Inside a wall-mounted motor starter, one part carries all the switching devices. They are fitted to it on the bench, and the set is then dropped into the steel base.

Datum: centre of the base; x right, y up, in mm.

- Base: M6 studs at x ±25, y ±102, each with a collar 7.5 across and 1 high at its foot. The part rests on raised spots around them and on a band 21 high across the base at y 21. Elsewhere the floor lies 2 behind it, between sides 152 apart.
- Contactor: M4 screws at (25, 80.5) and (−69, −19.5). Relay: M4 at (−69, −50) and (58, −56). All reach 4 below the devices' feet.
- Start bracket: steel foot, x 61 to 73, y −4.5 to 19.5.
- Keep clear: wall screws with 14 washers at x ±52.5, y ±97.5; the earth stud at (60, 68) with its cable lugs.

The buttons press on the devices with up to 25 N. Exposed metal must be earthed through the studs. Quantity: 20,000 a year.

All the devices need one flat, conducting carrier, so I blank it from 2.5 mm DC01 steel and zinc plate it. Bare zinc passes the earth connection to the studs, which paint would block.

The M4 screws reach 4 mm, but the sheet is only 2.5 mm thick. The die therefore extrudes a 1.5 mm collar at each of the four threads. That gives 4 / 0.7 = 5.7 turns instead of 3.6, and still clears the floor by 0.5 mm.

The outline is 151 mm wide over the middle 178 mm, and 72 mm wide at the ends, 224 mm apart. This clears the wall washers by 1.5 mm. The upper right corner is cut back to x 36, y 36, which leaves the earth stud room for its lugs. The 9 mm stud holes pass over the 7.5 mm collars, so the plate lies flat.

Pressed with 25 N between the band and the lower studs, it bends by 25 × 105³ / (48 × 210,000 × 196) = 0.015 mm.

The part in build123d (millimetres):

```python
"""Mounting plate."""

from build123d import *

DRAFT = 0.5
STUDS = [(a * 25, b * 102) for a in (-1, 1) for b in (-1, 1)]  # on dimples level with the band
PLATE_T = 2.5
PLATE_TAP = (4, 1.5)
BUTTON_X = 37
STOP_Y = -36
CONTACTOR_AT = (-22, 30.5)
FEET = [(47, 50), (-47, -50)]
RELAY_FEET = [(-106, -14), (21, -20)]
MIDDLE = [(0, 0)]


def boss(size, z0, z1, at=MIDDLE, r=0, end_r=0, draft=DRAFT, sides=0, mode=Mode.ADD):
    """A drafted extrusion that narrows from z0 to z1. size: a diameter, (width, height) or (x0, x1, y0, y1).
    r rounds its corners, end_r the edges at z1."""
    with BuildSketch(Plane.XY.offset(z0)) as plan:
        with Locations(*at):
            if sides:
                RegularPolygon(size / 2, sides, major_radius=False)
            elif not isinstance(size, tuple):
                Circle(size / 2)
            elif len(size) == 2:
                Rectangle(*size)
            else:
                with Locations((size[0], size[2])):
                    Rectangle(size[1] - size[0], size[3] - size[2], align=Align.MIN)
        if r:
            fillet(plan.vertices(), r)
    solid = extrude(plan.sketch, abs(z1 - z0), taper=draft, mode=Mode.PRIVATE)
    if end_r:
        solid = Compound([s.fillet(end_r, s.edges().group_by(Axis.Z)[-1]) for s in solid.solids()])
    add(solid if z1 > z0 else solid.mirror(Plane.XY.offset(z0)), mode=mode)


def pocket(size, z0, z1, at=MIDDLE, **how):
    boss(size, z0, z1, at, mode=Mode.SUBTRACT, **how)


def slab(size, z0, z1, at=MIDDLE, **how):
    boss(size, z0, z1, at, draft=0, **how)


def hole(size, z0, z1, at=MIDDLE, **how):
    pocket(size, z0, z1, at, draft=0, **how)


def tapped(tap, thickness, z, at, way=-1):
    """Threads in collars that are extruded from the sheet's face at z, downward or upward."""
    d, height = tap
    slab(d + thickness, z, z + way * height, at)
    hole(d, z + way * height, z - way * thickness, at)


feet = [(x + CONTACTOR_AT[0], y + CONTACTOR_AT[1]) for x, y in FEET] + [(x + BUTTON_X, y + STOP_Y) for x, y in RELAY_FEET]
with BuildPart() as p:
    with BuildSketch() as s:  # notched for the wall screws and the earth stud
        Rectangle(72, 224)
        Rectangle(151, 178)
        with Locations((36, 36)):
            Rectangle(60, 60, align=Align.MIN, mode=Mode.SUBTRACT)
        fillet(s.vertices(), 4)
    extrude(amount=PLATE_T)
    hole(9, 0, PLATE_T, STUDS)
    tapped(PLATE_TAP, PLATE_T, 0, feet)

result = p.part
```
